A round sheet cover on a robot's forearm is split lengthwise into two half shells. Please design the piece that runs along one of the two seams, on each half, so that the halves can be joined and opened again with hand tools when the cables inside need work.

Take the cover's axis as datum. The shells are 105.5 mm in outer radius and 123 mm long. The seam plane passes through the axis, and each shell's edge stops 0.7 mm short of it. Your piece sits outside the shell, with its joining face on the seam plane. The shells are 1.5 mm mild steel sheet.

The joint carries only the cover's own weight and vibration. It sees weld spatter and dust. Each cover takes two pieces, so we need 3,000 a year.

A plain strip does this job. It is laser-cut from 3 mm DC01, the same kind of steel as the shell, so it can be welded along the shell's edge and powder-coated with it. Folding a lip on a rolled half shell would be awkward, because a lip folded first can't pass between the rolls, and one folded afterwards needs a press tool that clears the curved shell.

The strip is 123 mm long, to match the shell, and 11 mm wide. Two 4.5 mm holes take M4 screws with nuts, each 7 mm from an end. They lie on the strip's middle line, 5.5 mm from the shell. A nut, 8.1 mm across its corners, then stands about 1.4 mm clear of the shell, so the weld bead must stay smaller than that.

The strip is symmetrical, so one piece serves both halves. Its corners are rounded to 1 mm.

The part in build123d (millimetres):

```python
"""Collar flange. Welded along the seam of each half.

The origin is the middle of one broad face, 111 from the cover's axis; y runs along the cover.
"""

from build123d import *

CLEAR = {3: 3.4, 4: 4.5, 5: 5.5, 6: 6.6, 8: 9, 10: 11, 12: 13.5, 20: 22}
COLLAR_Y = (-140, -263)
COLLAR_FLANGE = (11, 3)  # width and thickness of the strips that join the halves


def pad(plane, u, v, r, height, draft=0, mode=Mode.ADD):
    with BuildSketch() as outline:
        RectangleRounded(u, v, r)
    prism(plane, outline.sketch, height, draft, mode)


def prism(plane, outline, height, draft=0, mode=Mode.ADD):
    add(plane * extrude(outline, height, dir=(0, 0, 1), taper=draft, mode=Mode.PRIVATE), mode=mode)


COLLAR_L = COLLAR_Y[0] - COLLAR_Y[1]
SEAM_SCREWS = [(0, way * (COLLAR_L / 2 - 7)) for way in (-1, 1)]

with BuildPart() as part:
    pad(Plane.XY, COLLAR_FLANGE[0], COLLAR_L, 1, COLLAR_FLANGE[1])
    with Locations(*SEAM_SCREWS):
        Cylinder(CLEAR[4] / 2, 10, mode=Mode.SUBTRACT)

result = part.part
```
